Design the piece that grips a carbon brush at the end of a spring leaf, above the track of a ring transformer. It passes the current on and cools the brush. Heights are from the track; radii are from the axis the brush swings about.

- Brush: an upright blade 33 mm wide, 2.8 mm thick and 26 mm high, centred on radius 99.25 mm. Two M3 screws, 16 mm apart at height 20 mm, clamp it from one side.
- Leaf: 20 mm wide, lying at height 32 mm and ending at radius 93 mm, with two M4 screws at radius 86 mm, 11 mm apart.
- Current 10.9 A, to a copper lug under one M4 screw.
- The brush wears by 2.5 mm.
- If a brush is missing, the leaf lets the outer end sink 9.2 mm. Even then nothing but a brush may touch the bare turns.
- A fixed plate fills the space inside radius 75 mm.
- Air up to 40 °C outside the cabinet, moved by a fan.
- 9,000 a year.

Seat, web and cooling fins all run in the same direction, so the holder is a slice of one extruded profile, 36 mm long. Aluminium 6063 extrudes well and conducts both heat and current. Nickel plating keeps the contact to the leaf sound, through which the current reaches the lug.

The base is 48 mm wide and 6 mm thick. Under it a web, 8 mm thick and 12 mm high, backs the brush. The corner between the two is left sharp, so the blade seats flat against both; the other corners are rounded by 0.6 mm. The web ends 14 mm above the track, and still 4.8 mm above it if the leaf sinks without a brush.

Three fins stand on each side of the leaf, 2 mm thick and 9 mm high. Their sides add 6 x 2 x 9 x 36 = 3,900 mm² to a top of 1,730 mm². The inner fins leave 2 mm beside the leaf. One M4 thread runs on into the web and is 10 mm deep; the other has the base's 6 mm. The M3 threads cross the full web.

CAD program (CadQuery, mm):

```python
"""Brush holder. A slice of finned profile; the brush is clamped flat on the web under it."""

import math

import cadquery as cq

PITCH = {3: 0.5, 4: 0.7, 5: 0.8, 6: 1, 8: 1.25}
CORE_RO = 115
FORM_WALL = 2.5
RIM_R = 82.5
OUTER_BUILD = 1.5
COIL_R = CORE_RO + FORM_WALL + OUTER_BUILD
COIL_CORNER = 2.5
TRACK = (RIM_R - 0.5, COIL_R - COIL_CORNER)  # its radii
HOLDER_RI, HOLDER_RO, HOLDER_W, HOLDER_T, HOLDER_WEB, PROFILE_R = 80, 116, 48, 6, 8, 0.6
HOLDER_SCREW, HOLDER_THREAD_L = (86, 5.5), 10
FINS, FIN_T, FIN_H, FIN_PITCH = 3, 2, 9, 5  # on each side of the leaf
BRUSH_R = sum(TRACK) / 2
BRUSH_T = 2.8
BRUSH_H = 26
BRUSH_OUT = 14  # the holder's outer corner sinks 9.2 as the leaf goes slack, so it stays off the track even without a brush
BRUSH_SCREW_X = 8
BRUSH_SCREW_Z = 20
HOLDER_TOP = BRUSH_H + HOLDER_T
SIDES = (-1, 1)
BRUSH_HOLES = [(s * BRUSH_SCREW_X, BRUSH_SCREW_Z) for s in SIDES]


def holder_profile():
    length = HOLDER_RO - HOLDER_RI
    fins = [
        (s * ((HOLDER_W - FIN_T) / 2 - k * FIN_PITCH), HOLDER_TOP + FIN_H / 2)
        for s in SIDES
        for k in range(FINS)
    ]
    return (
        cq.Workplane("YZ", origin=(HOLDER_RI, 0, 0))
        .moveTo(0, BRUSH_H + HOLDER_T / 2)
        .rect(HOLDER_W, HOLDER_T)
        .extrude(length)
        .moveTo((BRUSH_T + HOLDER_WEB) / 2, (BRUSH_H + BRUSH_OUT) / 2)
        .rect(HOLDER_WEB, BRUSH_H - BRUSH_OUT)
        .extrude(length)
        .pushPoints(fins)
        .rect(FIN_T, FIN_H)
        .extrude(length)
        .edges("|X")
        .sort(lambda e: math.hypot(e.Center().y - BRUSH_T / 2, e.Center().z - BRUSH_H))[1:]
        .fillet(PROFILE_R)  # all but the brush's seat
    )


holder = (
    holder_profile()
    .copyWorkplane(cq.Workplane("XY", origin=(0, 0, HOLDER_TOP)))
    .pushPoints([(HOLDER_SCREW[0], s * HOLDER_SCREW[1]) for s in SIDES])
    .cboreHole(4 - PITCH[4], 4, HOLDER_THREAD_L)  # M4
    .copyWorkplane(cq.Workplane("XZ", origin=(BRUSH_R, 0, 0)))
    .pushPoints(BRUSH_HOLES)
    .hole(3)  # M3
)

result = holder
```
